For the last axis of a robot arm, which turns the gripper, a small servo motor needs a gear on its shaft.

- Mating wheel: 44 teeth, module 1, 12 mm wide, 36 mm from the motor's axis. It lies 16 to 28 mm from the motor's mounting face.
- Shaft: 14 mm diameter, 30 mm long from that face, with a 5 mm key.
- The first 8 mm from the face lie inside a plate with a 50 mm bore.
- Peak torque 5.1 N m, reversing; up to 5000 rpm; grease all round.
- A fitter must be able to change the motor and use the gear again.
- Yearly need: 300.

With 36 mm between centres, the gear gets 28 teeth. The root circle is then 25.5 mm, large enough to bore for the shaft: about 3 mm of metal remains between the keyway's corners and the tooth roots. The gear can sit directly on the motor, with no bearing of its own.

It is 25 mm long. The teeth take the outer 13 mm, 1 mm more than the wheel's width. Behind them is a 24 mm hub, smaller than the root circle, so the hob runs out freely. The hub ends 4 mm from the motor's face.

The key carries the torque. An M4 set screw in the hub only stops the gear from creeping along the shaft, and loosening it frees the gear for reuse. The tooth force is 5.1 / 0.014 = 364 N.

I use 16MnCr5, turned, hobbed and case-hardened, because the teeth reverse at high speed while the core must stay tough round the keyway.

The model, in build123d:

```python
"""Wrist pinion. Its toothed end lies on z = 0, 29 mm from the motor's mounting face; z rises toward the motor."""

import math
from typing import NamedTuple
from build123d import *

BACKLASH, LEAST_BACKLASH = 0.04, 0.07  # off each gear's teeth: a share of the module, and in mm
PITCH = {3: 0.5, 4: 0.7, 5: 0.8, 6: 1, 8: 1.25, 10: 1.5, 12: 1.75, 16: 2}
TAP_DRILL = {3: 2.5, 4: 3.3, 5: 4.2, 6: 5, 8: 6.8, 10: 8.5, 12: 10.2, 16: 14}
KEY = {14: (5, 2.3), 17: (5, 2.3), 22: (6, 2.8), 25: (8, 3.3)}  # DIN 6885, by shaft: width, depth in the hub
DRILL_POINT = 140


class Motor(NamedTuple):
    """An AC servo with brake and absolute encoder, on a standard square flange."""
    frame: float
    length: float
    flange: float
    pilot: float
    circle: float
    screw: int
    shaft: int
    shaft_length: float
    rear_plugs: bool = False


MOTOR_456 = Motor(60, 155, 7, 50, 70, 5, 14, 30)


class Gear(NamedTuple):
    module: float
    teeth: int
    face: float

    @property
    def tip_d(self):
        return self.module * (self.teeth + 2)

    @property
    def backlash(self):
        return max(BACKLASH * self.module, LEAST_BACKLASH)


WRIST_PINION = Gear(1, 28, 13)


def plane(origin, normal, x_dir=None):
    return Plane(origin, x_dir=x_dir or ((0, 1, 0) if abs(normal[0]) == 1 else (1, 0, 0)), z_dir=normal)


def across(y, way=1, x=0, z=0):
    return plane((x, y, z), (0, way, 0))


def polar(r, angle):
    return r * math.cos(math.radians(angle)), r * math.sin(math.radians(angle))


def outline(corners):
    """A face through corners (x, y) or (x, y, radius)."""
    with BuildSketch() as sketch:
        Polygon(*[c[:2] for c in corners], align=None)
        for x, y, radius in (c for c in corners if len(c) == 3):
            fillet(sketch.vertices().sort_by_distance((x, y, 0))[0], radius)
    return sketch.sketch


def oblong(x0, x1, y0, y1, radius=0):
    return [(x, y, radius) if radius else (x, y) for x, y in ((x0, y0), (x1, y0), (x1, y1), (x0, y1))]


def prism(on, corners, start, end, mode=Mode.ADD, taper=0):
    """The outline extruded between two heights above the plane."""
    extrude(on.offset(start) * outline(corners), abs(end - start), dir=on.z_dir * math.copysign(1, end - start), taper=taper, mode=mode)


def lathe(on, profile, mode=Mode.ADD, arc=360):
    """The half section (radius, height) revolved about the plane's normal."""
    revolve(Plane(on.origin, x_dir=on.x_dir, z_dir=-on.y_dir) * outline(profile), Axis(on.origin, on.z_dir), arc, mode=mode)


class Holes(NamedTuple):
    """Like holes that go in against the plane's normal. kind: clear, tap or ream. head: a counterbore's diameter and depth, or a countersink's diameter."""
    on: Plane
    points: list
    d: float
    depth: float
    kind: str = "clear"
    through: bool = True
    head: tuple = ()
    way: float = 0  # how deep the drill goes, if not by the usual run-out
    fine: float = 0  # the pitch of a fine thread

    @property
    def pitch(self):
        return self.fine or PITCH.get(self.d, 0.5)

    @property
    def drill(self):
        return {"clear": self.d, "tap": self.d - self.fine if self.fine else TAP_DRILL.get(self.d), "ream": round(self.d) - (0.2 if self.d < 13 else 0.5)}[self.kind]

    @property
    def drill_depth(self):
        return self.way or self.depth + (0 if self.through else {"clear": 0, "tap": 3 * self.pitch, "ream": 1.5}[self.kind])

    @property
    def point(self):
        return self.drill / 2 / math.tan(math.radians(DRILL_POINT / 2))

    def solids(self):
        r, sunk = self.d / 2, self.head[1] if len(self.head) == 2 else 0
        top = [(self.head[0] / 2, 0), (self.head[0] / 2, -sunk), (r, -sunk)] if sunk else [(self.head[0] / 2, 0), (r, r - self.head[0] / 2)] if self.head else [(r, 0)]
        pilot = [(self.drill / 2, -self.depth), (self.drill / 2, -self.drill_depth)] if self.drill_depth > self.depth else []
        with BuildPart() as hole:
            lathe(Plane.XY, [(0, 0), *top, (r, -self.depth), *pilot, (0, -self.drill_depth - (0 if self.through else self.point))])
        return [self.on.location * Pos(*p) * hole.part for p in self.points]


def tapped(on, points, size, depth, through=False):
    return Holes(on, points, size, depth, "tap", through)


def machine(cuts):
    for cut in cuts.values():
        add(cut.solids(), mode=Mode.SUBTRACT)


class Round(NamedTuple):
    """A turned piece: outside and bore as steps (diameter, from, to) that rise along z. Every outer corner is chamfered."""
    outside: list
    bore: list = []
    chamfer: float = 0.5

    def side(self, steps, way):
        """The steps as a line of (radius, z); way is 1 outside and -1 in the bore."""
        line = []
        for k, (d, start, end) in enumerate(steps):
            for z, near, inward in ((start, k - 1, 1), (end, k + 1, -1)):
                rise = way * (d - steps[near][0]) / 2 if 0 <= near < len(steps) else 9
                c = min(self.chamfer, rise / 2)
                line += [(d / 2 - way * c, z), (d / 2, z + inward * c)][::inward] if rise > 0 else [(d / 2, z)]
        return line

    def profile(self):
        outer = self.side(self.outside, 1)
        return outer + (self.side(self.bore, -1)[::-1] or [(0, outer[-1][1]), (0, outer[0][1])])


def keyway(shaft, start, end, mode=Mode.SUBTRACT):
    """The hub's keyway toward +x, or with Mode.ADD the key that stands in it."""
    width, deep = KEY[shaft]
    half, top = (width / 2, deep) if mode == Mode.SUBTRACT else (width / 2 - 0.01, deep - 0.3)
    prism(Plane.XY, oblong(0, shaft / 2 + top, -half, half), start, end, mode)


def flank(module, teeth, tip, backlash, root=1.25, nose=0.35):
    """One side of a 20 degree tooth gap about +x, as the hob's rack generates it: points of the root fillet and of the involute."""
    r, angle, rho = module * teeth / 2, math.radians(20), nose * module
    deep = root * module - rho
    centre = math.pi * module / 4 + backlash / 2 - deep * math.tan(angle) - rho / math.cos(angle)

    def generated(x, y, normal):
        slide = -y / math.tan(normal)
        return polar(math.hypot(slide, r + y), math.degrees((x - slide) / r + math.atan2(slide, r + y)))

    fillet_points = [generated(centre + rho * math.cos(a), -deep - rho * math.sin(a), a) for a in (math.radians(v) for v in (90, 60, 42, 29, 20))]
    low = -deep - rho * math.sin(angle)
    high = math.sin(angle) * (math.sqrt((r + tip * module) ** 2 - (r * math.cos(angle)) ** 2) - r * math.sin(angle))
    heights = [low + (high - low) * k / 5 for k in range(6)]
    return fillet_points, [generated(math.pi * module / 4 + backlash / 2 + y * math.tan(angle), y, angle) for y in heights]


def cut_teeth(gear, start, end):
    root, involute = flank(gear.module, gear.teeth, 1.2, gear.backlash)
    other = lambda points: [(x, -y) for x, y in points]
    with BuildSketch(Plane.XY.offset(start)) as gap:
        with BuildLine():
            for side in (root, involute, other(root), other(involute)):
                Spline(*side)
            Line(root[0], other(root)[0])
            Line(involute[-1], other(involute)[-1])
        make_face()
    extrude([face.rotate(Axis.Z, 360 * k / gear.teeth) for k in range(gear.teeth) for face in gap.sketch.faces()], end - start, dir=(0, 0, 1), mode=Mode.SUBTRACT)


class Keyed(NamedTuple):
    """A spur gear on a keyed shaft: its blank, where the teeth lie, and the height and size of its set screw."""
    gear: Gear
    shaft: int
    length: float
    teeth_from: float
    hub_d: float
    set_screw: tuple = ()

    @property
    def teeth(self):
        return self.teeth_from, self.teeth_from + self.gear.face

    @property
    def blank(self):
        steps = [(self.hub_d, 0, self.teeth[0]), (self.gear.tip_d, *self.teeth), (self.hub_d, self.teeth[1], self.length)]
        return Round([s for s in steps if s[2] > s[1]], [(self.shaft, 0, self.length)], 0.3)

    @property
    def cuts(self):
        return {"set screw thread": tapped(across(self.hub_d / 2, z=self.set_screw[0]), [(0, 0)], self.set_screw[1], (self.hub_d - self.shaft) / 2 + 1, True)} if self.set_screw else {}


KEYED_WRIST_PINION = Keyed(WRIST_PINION, MOTOR_456.shaft, 25, 0, 24, (19, 4))
keyed = KEYED_WRIST_PINION

with BuildPart() as gear:
    lathe(Plane.XY, keyed.blank.profile())
    keyway(keyed.shaft, 0, keyed.length)
    machine(keyed.cuts)
    cut_teeth(keyed.gear, *keyed.teeth)

result = gear.part
```
